Two 500 mm mower blades, 5 mm thick, turn on shafts 400 mm apart, and the spacers on their hubs set them 8 mm apart in height, face to like face, which leaves only 3 mm of air; this part raises the motor of the higher blade so that at least 10 mm remains. It lies between the deck and the motor's 190 mm flange, around a 144 mm spigot that reaches 23 mm below the flange and must still centre in the deck's 3 mm sheet and the 8 mm plate under it. Six M6 screws on a 173 mm circle, the first at 45°, and three on a 158 mm circle, the first at 0°, pass through, every blade strike of up to 150 N m goes across the joint, and 200 are needed a year.

The air has to grow from 3 mm to at least 10 mm. Plate of 8 mm is a stock thickness and gives 11 mm. It also leaves the spigot in the deck: 8 + 3 + 8 = 19 mm, against its 23 mm.

The ring covers the whole flange, 190 mm outside, so the screws clamp it flat and friction carries the strike. Its 144.6 mm bore clears the spigot by 0.3 mm all round. Nine 6.6 mm holes pass both sets of screws. The inner three leave 3.4 mm of metal to the bore.

Aluminium is enough for a part that is only squeezed. At 93 cm³ it weighs 0.25 kg, where steel would weigh 0.73 kg. The ring is laser-cut, and its holes are drilled in a jig so that they line up with the flange.

CAD program (FreeCAD, mm):

```python
"""Spacer ring."""

import math
import FreeCAD as App
import Part
from FreeCAD import Vector

CLEAR = {3: 3.4, 4: 4.5, 5: 5.5, 6: 6.6, 8: 9.0, 10: 10.5}


def polar(r, angle, z=0):
    return Vector(r * math.cos(math.radians(angle)), r * math.sin(math.radians(angle)), z)


def ring_of(r, count, first, z=0):
    return [polar(r, first + 360 / count * k, z) for k in range(count)]


MOTOR_HOLE = 144.6
SPACER = 8  # under the motor with the higher blade; with the blade spacers it leaves 11 mm of air between the blades
FLANGE_R = 95
BOSS_CIRCLE = 79
FLANGE_CIRCLE = 86.5

FLANGE_SCREWS, BOSS_SCREWS = ring_of(FLANGE_CIRCLE, 6, 45, -1), ring_of(BOSS_CIRCLE, 3, 0, -1)  # at these angles a driver passes the cable and hose fittings on the motor's side
SPACER_HOLES = [Part.makeCylinder(CLEAR[6] / 2, SPACER + 2, p) for p in FLANGE_SCREWS + BOSS_SCREWS]

ring = Part.makeCylinder(FLANGE_R, SPACER)
ring = ring.cut(Part.makeCylinder(MOTOR_HOLE / 2, SPACER + 2, Vector(0, 0, -1)))
ring = ring.cut(SPACER_HOLES)

result = ring
Part.show(result)
```
